Please design the belt that raises and lowers the forks of a toy forklift. It runs in plain view and should look like a crawler track. We need 60,000 a year.

In mm, x rearward and z up from the floor under the front axle, it goes round:
- a sprocket at (−4, 68), radius 13.7, with 14 teeth that reach to radius 16.3; they are 3 wide, and 2.6 thick at the drum;
- an idler at (−3.2, 118), radius 7.5;
- idlers at (−19.6, 137.3) and (−19.6, 47), radius 6.6.

The idlers are 11 wide, with a middle groove 3 wide and 1.6 deep; the sprocket is 9.3 wide, with slots of that depth midway between its teeth. On the straight front run, two carriage pins of 2.9 stand in neighbouring sprocket holes.

The belt pulls up to 2.8 N, in both directions. No wheel can be adjusted, yet the slack side must stay taut. It is fitted by hand.

With no adjustable wheel, the belt has to tension itself. It is therefore elastic, a TPE of about 80 Shore A, and is moulded 3.1 mm short on a path of 243 mm. The idlers' play takes up a little of that; the remaining stretch of about 1% gives an estimated 2.5 N, to be tested against the 2.8 N pull.

A joint would be the weak spot and would bump over the wheels, so the belt is injection moulded as a closed loop in its running shape.

The path divides into 38 pitches of 6.39 mm, against the sprocket's 6.37. Each pitch has a hole 3 mm long and 3.3 mm wide, which takes a tooth or a carriage pin. Midway between holes, a nub on the inner face runs in the wheels' grooves and keeps the belt from wandering.

The band is 1.5 mm thick and 17.6 mm wide. Lugs 1.8 mm high cross the outside, with two shallow pockets between them, for the look of a crawler track.

CAD program (CadQuery, mm):

```python
"""Mast belt. Its x and y are the brief's x and z; its own z runs along the axles, from the middle of the belt's width."""

import math
import cadquery as cq

SIDES = -1, 1
BELT_W, BELT_PITCH, BAND, LUG_H, LUG_L = 17.6, 6.37, 1, 1.8, 2.9
BELT_HOLE_L, BELT_HOLE_W, GUIDE_L, GUIDE_W, GUIDE_H = 3, 3.3, 2, 2.6, 1.6
STRETCH = 0.5
DRUM_R = 13.7
SPROCKET_TEETH = 14
LARGE_IDLER_R = 7.5
SMALL_IDLER_R = 6.6
SPROCKET, MIDDLE = (-4, 68, DRUM_R), (-3.2, 118, LARGE_IDLER_R)
TOP, LOW = (-19.6, 137.3, SMALL_IDLER_R), (-19.6, 47, SMALL_IDLER_R)
MAST_LOOP = (SPROCKET, MIDDLE, TOP, LOW)
MAST_TOOTH_AT = 90 - 4 * 360 / SPROCKET_TEETH


def polar(r, angle, at=(0, 0)):
    x, y, *_ = at
    return cq.Vector(x + r * math.cos(math.radians(angle)), y + r * math.sin(math.radians(angle)), 0)


def wraps(wheels):
    """For wheels in anticlockwise order: the angles at which a belt comes onto each and leaves it."""
    leaves = [
        math.degrees(math.atan2(b[1] - a[1], b[0] - a[0]) - math.acos((a[2] - b[2]) / math.dist(a[:2], b[:2])))
        for a, b in zip(wheels, wheels[1:] + wheels[:1])
    ]
    return [(on, on + (off - on) % 360) for on, off in zip(leaves[-1:] + leaves[:-1], leaves)]


def loop(wheels, grow=0):
    """A solid as wide as the belt, filling the loop around the wheels."""
    wire = cq.Workplane("XY", origin=(0, 0, -BELT_W / 2))
    for i, (w, (on, off)) in enumerate(zip(wheels, wraps(wheels))):
        start, middle, end = [polar(w[2] + grow, a, w) for a in (on, (on + off) / 2, off)]
        wire = wire.lineTo(start.x, start.y) if i else wire.moveTo(start.x, start.y)
        wire = wire.threePointArc((middle.x, middle.y), (end.x, end.y))
    return wire.close().extrude(BELT_W)


def stations(wheels, tooth_at):
    """Places along a belt's middle at every half pitch, x outward: holes and lugs in turn, from the hole on the sprocket's tooth."""
    arcs, runs = wraps(wheels), []
    for wheel, following, (on, off) in zip(wheels, wheels[1:] + wheels[:1], arcs):
        r = wheel[2] + BAND / 2
        start, end = polar(r, off, wheel), polar(following[2] + BAND / 2, off, following)
        runs += [(r * math.radians(off - on), wheel, on, r), ((end - start).Length, start, off, 0)]
    total = sum(run[0] for run in runs)
    count, places = 2 * round(total / BELT_PITCH), []
    for k in range(count):
        s = (runs[0][3] * math.radians((tooth_at - arcs[0][0]) % 360) + k * total / count) % total
        for length, start, angle, r in runs:
            if s <= length:
                break
            s -= length
        angle += math.degrees(s / r) if r else 0
        at = polar(r, angle, start) if r else start + polar(s, angle + 90)
        places.append(cq.Location(at, cq.Vector(0, 0, 1), angle))
    return places


def repeat(blocks, places):
    """Every block at every place."""
    return cq.Workplane("XY").newObject([block.val().moved(place) for place in places for block in blocks])


wheels = MAST_LOOP
tooth_at = MAST_TOOTH_AT

places, half, face, top = stations(wheels, tooth_at), BELT_W / 2, BAND / 2, BAND / 2 + LUG_H
crest = [
    (top - 0.6 * deep, y + k * 0.3)
    for y in (-5.2, 0, 5.2)
    for k, deep in ((-1, 0), (-1, 1), (1, 1), (1, 0))
]
lug = (
    cq.Workplane("XZ", origin=(0, LUG_L / 2, 0))
    .polyline([
        (0, -half), (top - 0.5, -half), (top, 1.5 - half),
        *crest,
        (top, half - 1.5), (top - 0.5, half), (0, half),
    ])
    .close()
    .extrude(LUG_L)
)
guide = (
    cq.Workplane("XY", origin=(0, 0, -GUIDE_W / 2))
    .polyline([
        (0, -GUIDE_L / 2), (0, GUIDE_L / 2),
        (-face - GUIDE_H, GUIDE_L / 2 - 0.2), (-face - GUIDE_H, 0.2 - GUIDE_L / 2),
    ])
    .close()
    .extrude(GUIDE_W)
)
hole = cq.Workplane("XY").box(3 * BAND, BELT_HOLE_L, BELT_HOLE_W)
dents = [
    cq.Workplane("XY")
    .box(LUG_H + 0.35, 1.6, 7 - 2.9, centered=(False, True, True))
    .translate((face - 0.35, 0, s * (2.9 + 7) / 2))
    for s in SIDES
]

result = (
    loop(wheels, BAND)
    .cut(loop(wheels, -STRETCH))
    .union(repeat([lug, guide], places[1::2]))
    .cut(repeat([hole, *dents], places[::2]))
)
```
